Five power semiconductors on the mains side of a power supply lose 25.5 W and need a heat sink. In mm: x from the face they lie on, y back from the module's front, z from the circuit board's top.

- Devices: M3 screws at z 17.5, y 54, 73, 86, 100, 115. The first is 22 wide, the others 10.2; tops at z 22.
- Earthed steel wall at x -7.9; M3 screws come through it at y 52 and 112, z 29.7 and 64.5.
- M3 screws come up through the board at x -3, y 66 and 107.5.
- A live card stands at x 22.4, y 52 to 88, up to z 34; keep 2.5 away.
- Wound parts reach z 46 from x 23 on. Above them it is free to x 50.
- Cover at z 71.9; free length y 30 to 127.
- Air along y, 3.4 l/s through the whole box, at most 60 °C. Sink at most 100 °C.
- 20,000 a year.

Air runs lengthwise, so a straight extrusion suits: aluminium 6063-T6, sawn to 80 mm (y 42 to 122), drilled and tapped.

Eight fins, 1.6 thick at 5.8 pitch, give 230 mm of fin, or 36,800 mm² on both sides. With an assumed 20 W/m²K the rise is 25.5 / (0.0368 × 20) = 35 K, so 95 °C in 60 °C air. But the air warms on its way: at 1.07 J per litre and kelvin, all 3.4 l/s would warm by 25.5 / (3.4 × 1.07) = 7 K, or 3.5 K on average along the sink. If it enters at 60 °C, the sink reaches 98 °C at best, and passes 100 °C when less than about 70% of the air goes between the fins. So the limit is not sure to be kept, and the sink must be measured in the closed box.

Fin lengths follow the neighbours. Two of 15 stay 7.4 from the card. Two of 20 lie higher than its top and end 3 short of the wound parts. Four of 40 run over those, 3.2 clear. The 4.2 gaps are then 9.5 times as deep as wide, which an ordinary die still manages.

The lowest 26 mm is flat for the devices. It is 6 thick, enough for M3 threads from below, 8 deep. Two ribs reach the wall and take its screws, which brace and earth the sink. They lie opposite gaps between fins.

The model, in CadQuery:

```python
"""Primary sink. The solid's y starts at its own front end, 42 behind the module's front; SINK_X and PLACED count x from the module's middle."""

import cadquery as cq

T = 1
HALF = 50
COVER_PLAY = 0.1
WALL = HALF - T - COVER_PLAY  # over the base
M3 = 3
SINK_X, SINK_FOOT, SINK_SPINE, DEVICE_Z = -40, 6, 4.5, 17.5  # SINK_X: the face that takes the devices
FINS, FIN_T, FIN_PITCH, FIN_Z, SINK_R = [15] * 2 + [20] * 2 + [40] * 4, 1.6, 5.8, 26, 0.5  # short beside the control card, long over the magnetics
SINK_BACK, SINK_RIB = WALL - T + SINK_X, 7.4  # two ribs lie on the left wall, and the cover's screws brace and earth them
RIB_Z = [FIN_Z + FIN_T / 2 + (gap + 0.5) * FIN_PITCH for gap in (0, len(FINS) - 2)]
FOOT_TAP, FOOT_DRILL, M3_CORE, PAD_T = 8, 10, 2.5, 0.3
SINKS = {"Primary sink": (42, 122, (66, 107.5), (52, 112), ("D1", "Q1", "D2", "Q2", "Q3")),  # from y, to y, foot screws, wall screws, devices
         "Secondary sink": (128, 173, (141, 167), (160,), ("D8", "D9"))}
PLACED = {  # reference on the main board: piece, x, y
    "D1": ("Bridge", SINK_X, 54), "Q1": ("MOSFET", SINK_X, 73), "D2": ("Boost diode", SINK_X, 86),
    "Q2": ("MOSFET", SINK_X, 100), "Q3": ("MOSFET", SINK_X, 115),
    "D8": ("Rectifier", SINK_X + PAD_T, 145), "D9": ("Rectifier", SINK_X + PAD_T, 163),
    "L1": ("Line choke", 5, 42), "L2": ("Boost choke", -1, 73.5), "L3": ("Output choke", -4, 155),
    "C6": ("Bulk capacitor", 25, 82), "T1": ("Transformer", 1.5, 129.5), "T2": ("Standby transformer", 29.5, 129.5),
    "T3": ("Gate transformer", -21.5, 99.5), "J1": ("Mains connector", 28, 27), "J2": ("Card header", -15, 70.4),
    "J3": ("Fan connector", 41, 167), "J4": ("Lamp connector", 41, 154), "J6": ("Converter header", 26, 160.5)}


def turned(*profile):
    """A solid of revolution about z, through (r, z)."""
    return cq.Workplane("XZ").polyline(profile).close().revolve(360, (0, 0, 0), (0, 1, 0))


def sink_outline():
    """The extruded section (x, z); devices lie against x = 0."""
    comb = []
    for k, length in enumerate(FINS):
        z = FIN_Z + k * FIN_PITCH
        comb += [(0, z), (length, z), (length, z + FIN_T), (0, z + FIN_T)]
    low, high, half = *RIB_Z, SINK_RIB / 2
    back = [(SINK_BACK, comb[-1][1]), (SINK_BACK, high - half), (SINK_SPINE, high - half), (SINK_SPINE, low + half),
            (SINK_BACK, low + half), (SINK_BACK, low - half), (SINK_FOOT, low - half), (SINK_FOOT, 0)]
    return [(0, 0), *comb[:-1], *[(-x, z) for x, z in back]]


name = "Primary sink"

start, end, feet, walls, devices = SINKS[name]
sink = (
    cq.Workplane("XZ")
    .polyline(sink_outline()).close()
    .extrude(start - end)
    .edges("|Y").fillet(SINK_R)
)
sink = (
    sink.copyWorkplane(cq.Workplane("YZ"))
    .pushPoints([(PLACED[ref][2] - start, DEVICE_Z) for ref in devices]
                + [(y - start, z) for y in walls for z in RIB_Z])
    .circle(M3 / 2)
    .cutBlind(-SINK_BACK)
)
foot_hole = turned((0, 0), (M3 / 2, 0), (M3 / 2, FOOT_TAP), (M3_CORE / 2, FOOT_TAP), (M3_CORE / 2, FOOT_DRILL),
                   (0, FOOT_DRILL + 0.3 * M3_CORE))
for y in feet:
    sink = sink.cut(foot_hole.translate((-SINK_FOOT / 2, y - start, 0)))

result = sink
```
